A toy robot carries a lithium-ion pouch cell in a bay in its belly, shut from below by a flat screwed cover. The part wanted sits between cover and cell and keeps the cell from rattling.

- The cell is 37 long, 20 wide and 8 mm thick. Its long edges are rounded to 1.5 mm, so its underside is flat over a width of 17 mm.
- Datum: one end of the cell, on its long centre line. The bay's ceiling backs the cell only from 0 to 22.6 mm from there; beyond that it is unsupported.
- The gap between cover and cell is 2.05 mm. The cell's thickness varies a little, and with age it may swell by 0.8 mm. It must be held throughout, and never pressed by anything hard.
- The cover comes off when the cell is changed; the part must not fall out or need lining up again.
- Indoor use, with the cell at 0 to 45 °C while charging.
- 50,000 a year.

The gap starts at 2.05 mm and can shrink to 2.05 − 0.8 = 1.25 mm, so the part has to stay springy over a wide range. Soft open-cell polyurethane foam does that without a hard spot on the pouch. Polyethylene foam could stay too flat: after a swollen cell, the pad must spring back from 1.25 mm to more than 2.05 mm to hold the new one. I make it 3 mm thick: squeezed by about a third when new, it also takes up a thin cell, and at full swelling it still has 1.25 mm to lie in.

The pad should press only where the ceiling backs the cell, or it would bend or tip it. That field is 22.6 mm long and 17 mm wide on the flat. A pad of 20 × 14 mm stays inside it, with 1.5 mm to spare on each long side for careless placing.

Self-adhesive foam sticks to the cover and comes away with it, so nothing is loose at a cell change. The outline is a plain rectangle, blanked from strip with a steel-rule die. Its corners are rounded to 1 mm, so that they peel less easily.

The part in CadQuery (millimetres):

```python
"""Cell pad. Self-adhesive foam, squeezed by a third between cover and cell; it takes up the pouch's tolerance and 0.8 of swelling.

The origin is the middle of the face that sticks to the cover, 10.6 mm along the cell from the brief's datum; x points away from that datum, and z to the cell."""

import cadquery as cq

PAD = (20, 14, 3)

result = (
    cq.Workplane("XY")
    .box(*PAD, centered=(True, True, False))
    .edges("|Z")
    .fillet(1)
)
```
